A bicycle's steering turns on two rings of 4 mm balls, and this part holds one ring at each end of the head tube, so 60,000 are needed a year. The head tube is aluminium, 40 mm outside, with a seat 34 mm in diameter and 14 mm deep, chamfered 0.5 mm at its mouth; measured outward from the tube's end, the balls' centres lie at 4 mm on a 36.4 mm circle, the opposing cone has a shoulder 39.2 mm across inside the ball ring's outer edge and a 43 mm flange at 8.4 mm, and the steerer that passes through is 30 mm at its widest. The lower one sees about 1.3 kN along the axis and 1.2 kN across it in hard braking, with spray from the front wheel.

Balls on a narrow track need a hard surface, and a pressed ring needs a tough core. Case-hardened 16MnCr5 gives both, turned from bar and blackened.

The track has a radius of 2.02 mm for balls of 2 mm radius. It lies in the corner between floor and outer wall, so one track carries load both along and across the axis. The ball circle falls over the head tube's wall, between 34 and 40 mm, and the load goes straight down into the tube.

The spigot is 11 mm long and 34.09 mm across, which gives 0.09 mm of press in the seat; a small taper at its end starts it. The 30.8 mm bore clears the steerer by 0.4 mm a side.

The outer wall is 8 mm high and 43 mm across, like the cone's flange. It leaves a 0.4 mm gap there, which keeps out only coarse grit. Spray carries water and finer grit through it, so the balls must be packed in water-resistant grease at assembly, and the lower ring cleaned and greased again in service.

The part in FreeCAD (millimetres):

```python
"""Head cup."""

import math

import FreeCAD as App
import Part
from FreeCAD import Vector

CUP_SEAT = 34
BALL_CIRCLE = 18.2
BALL_Z = 4
RACE_R = 2.02
CUP_D = 43
CUP_BORE, CUP_SPIGOT, CUP_H, PRESS = 30.8, 11, 8, 0.09

RACE_OUT = BALL_CIRCLE + RACE_R
RACE_LO = BALL_Z - RACE_R

spigot = (CUP_SEAT + PRESS) / 2

c45 = math.cos(math.radians(45))

outside = Part.makePolygon([
    Vector(CUP_BORE / 2, 0, RACE_LO),
    Vector(CUP_BORE / 2, 0, -CUP_SPIGOT),
    Vector(spigot - 0.4, 0, -CUP_SPIGOT),
    Vector(spigot, 0, 1 - CUP_SPIGOT),
    Vector(spigot, 0, -0.5),
])
relief = Part.Arc(
    Vector(spigot, 0, -0.5),
    Vector(spigot + 0.5 - 0.5 * c45, 0, -0.5 + 0.5 * c45),
    Vector(spigot + 0.5, 0, 0),
).toShape()
flange = Part.makePolygon([
    Vector(spigot + 0.5, 0, 0),
    Vector(CUP_D / 2, 0, 0),
    Vector(CUP_D / 2, 0, CUP_H),
    Vector(RACE_OUT, 0, CUP_H),
    Vector(RACE_OUT, 0, BALL_Z),
])
race = Part.Arc(
    Vector(RACE_OUT, 0, BALL_Z),
    Vector(BALL_CIRCLE + RACE_R * c45, 0, BALL_Z - RACE_R * c45),
    Vector(BALL_CIRCLE, 0, RACE_LO),
).toShape()
ledge = Part.makeLine(
    Vector(BALL_CIRCLE, 0, RACE_LO), Vector(CUP_BORE / 2, 0, RACE_LO)
)

profile = Part.Wire(outside.Edges + [relief] + flange.Edges + [race, ledge])
result = Part.Face(profile).revolve(Vector(0, 0, 0), Vector(0, 0, 1), 360)

Part.show(result)
```
